- Purpose: holds 2 litres of water on the heated floor of a cell-culture chamber, to keep its air humid.
- Datum: chamber floor, back wall and centreline.
- The floor is flat, but meets the back wall in a 20 mm radius. The pan is pushed back until it touches the wall.
- Two guide cheeks, 298.4 mm apart, centre its back end. They reach down to 25 mm above the floor.
- Room: 405 mm forward of the back wall; 38 mm high, below a UV lamp's shade.
- Air blows forward across the water from the back.
- Staff draw the pan out forward by hand, over a soft sill 2 mm high, then empty and wipe it with 70 % ethanol.
- It stays in place during dry-heat sterilising at 180 °C.
- Quantity: 2,000 a year.

Standing water and frequent wiping call for a vessel without seams, where dirt could settle. The pan is therefore drawn in one piece from 0.8 mm 304 stainless and electropolished. A press tool is justified, because bending would leave four corners to weld.

It measures 297 × 380 × 34 mm, which leaves 0.7 mm a side between the cheeks and 4 mm under the lamp shade. Two litres stand about 2,000,000 / (268 × 351) = 21 mm deep, with some 12 mm left to the brim for carrying.

The walls slope by 10° and the upright corners have 25 mm radii, so the sheet can flow into the die and the pan leaves the punch. The radius round the floor, 10 mm outside and 9.2 mm inside, wipes clean and helps the pan over the sill.

A flat rim stiffens the edge, gives a grip and runs between the cheeks. It also meets the back wall while the flat foot starts 24 mm from it, clear of the chamber's floor radius. The flat foot can then rest fully on the warm floor.

The part in build123d (millimetres):

```python
"""Water pan, drawn upside down: the origin is at the middle of the pan, level with the rim's underside, and the foot is on top."""

from math import cos, radians, sin
from build123d import *

THIN = 0.8
PAN_W, PAN_L, PAN_H, PAN_RIM = 297, 380, 34, 10
ON = (Align.CENTER, Align.CENTER, Align.MIN)
CUT = Mode.SUBTRACT


def dished(w, h, depth, corner, slope, r, skin=0):
    """A drawn form, rising from z = 0 with sloped walls; with skin, its face on the hollow side of the sheet."""
    less = skin * (1 - sin(radians(slope))) / cos(radians(slope))
    with BuildPart() as form:
        with BuildSketch(Plane.XY.offset(-skin)):
            RectangleRounded(w - 2 * less, h - 2 * less, corner - less)
        extrude(amount=depth)
        if slope:
            draft(form.faces().filter_by(Axis.Z, reverse=True), Plane.XY.offset(-skin), slope)
        fillet(form.edges().group_by(Axis.Z)[-1], r - skin)
    return form.part


def roots(part, z):
    """The edges at which forms leave the flat face at height z."""
    flat = part.faces().filter_by(Axis.Z).filter_by_position(Axis.Z, z - 0.01, z + 0.01)[0]
    return [edge for wire in flat.inner_wires() for edge in wire.edges()]


def drawn_form(w, h, well, skin):
    """All that lies under a sheet with one drawn well."""
    with BuildPart() as form:
        with Locations((0, 0, -20)):
            Box(w, h, 20 - skin, align=ON)
        add(well)
        fillet(roots(form, -skin), 4 + skin)
    return form.part


def pan_form(skin):
    return drawn_form(PAN_W + 120, PAN_L + 120, dished(PAN_W - 2 * PAN_RIM, PAN_L - 2 * PAN_RIM, PAN_H - THIN, 25, 10, 10, skin), skin)


with BuildPart() as pan:
    add(pan_form(0))
    add(pan_form(THIN), mode=CUT)
    with BuildSketch():
        RectangleRounded(PAN_W, PAN_L, 25 + PAN_RIM)
    extrude(amount=2 * PAN_H, both=True, mode=Mode.INTERSECT)

result = pan.part
```
